Five of the arm's joints are driven by belt, and each motor must be able to shift to tighten its belt. Design one mounting piece for all five: 150 a year.

The motor is 40 mm square, with a 30 mm pilot 2.5 mm high and four 3.4 mm holes on a 45 mm circle, on the diagonals. The link offers four M4 threads, 22 mm apart along the belt and 52 mm across it. At three joints they lie on both sides of an opening up to 48 mm along and 43 mm across, which the motor passes through. At the other two the link lies on the belt's side of the piece, and the screws come from the motor's side.

Measured from the motor's flange, the belt's near edge is at least 12.5 mm out. The motor must move at least 1.5 mm each way along the belt. The largest motor gives 0.48 N m on a pulley of 14.3 mm pitch radius.

The belt pulls with 0.48 / 0.0143 = 34 N at rated torque, so a flat plate is enough. I cut it by laser from 4 mm DC01 steel, tap it and zinc it.

It measures 42 x 66 mm. The 66 spans the 43 mm opening and leaves 11.5 mm to bear on at each side. A 30.2 mm hole takes the motor's pilot.

The motor's four screws go into M3 threads in the plate itself, so motor and plate are joined on the bench and fitted as one. Four slots for M4 lie on the link's pattern and let the plate slide 2 mm each way. Where the screws are on the belt's side, washer and head bring the height to 4 + 0.8 + 4 = 8.8 mm, under the belt's edge at 12.5.

The corners are rounded to 12 mm, which still leaves over 3 mm of steel round the slots' ends.

The part in CadQuery (millimetres):

```python
"""Motor plate."""

import cadquery as cq

CLEAR = {3: 3.4, 4: 4.5, 5: 5.5, 6: 6.6, 8: 9, 10: 12}

MOTOR_PILOT = 30
MOTOR_CIRCLE = 45
PLATE_L, PLATE_W, PLATE_T, PLATE_R = 42, 66, 4, 12  # motor plate
PLATE_SLOTS, PLATE_SHIFT = (22, 52), 2  # its slots, and how far it slides each way


def make_motor_plate():
    return (
        cq.Workplane("XY")
        .box(PLATE_L, PLATE_W, PLATE_T, centered=(True, True, False))
        .edges("|Z")
        .fillet(PLATE_R)
        .faces(">Z")
        .workplane(origin=(0, 0, PLATE_T))
        .tag("top")
        .hole(MOTOR_PILOT + 0.2)
        .workplaneFromTagged("top")
        .rarray(*PLATE_SLOTS, 2, 2)
        .slot2D(2 * PLATE_SHIFT + CLEAR[4], CLEAR[4])
        .cutThruAll()
        .workplaneFromTagged("top")
        .polarArray(MOTOR_CIRCLE / 2, 45, 360, 4)
        .hole(3)
    )


result = make_motor_plate()
```
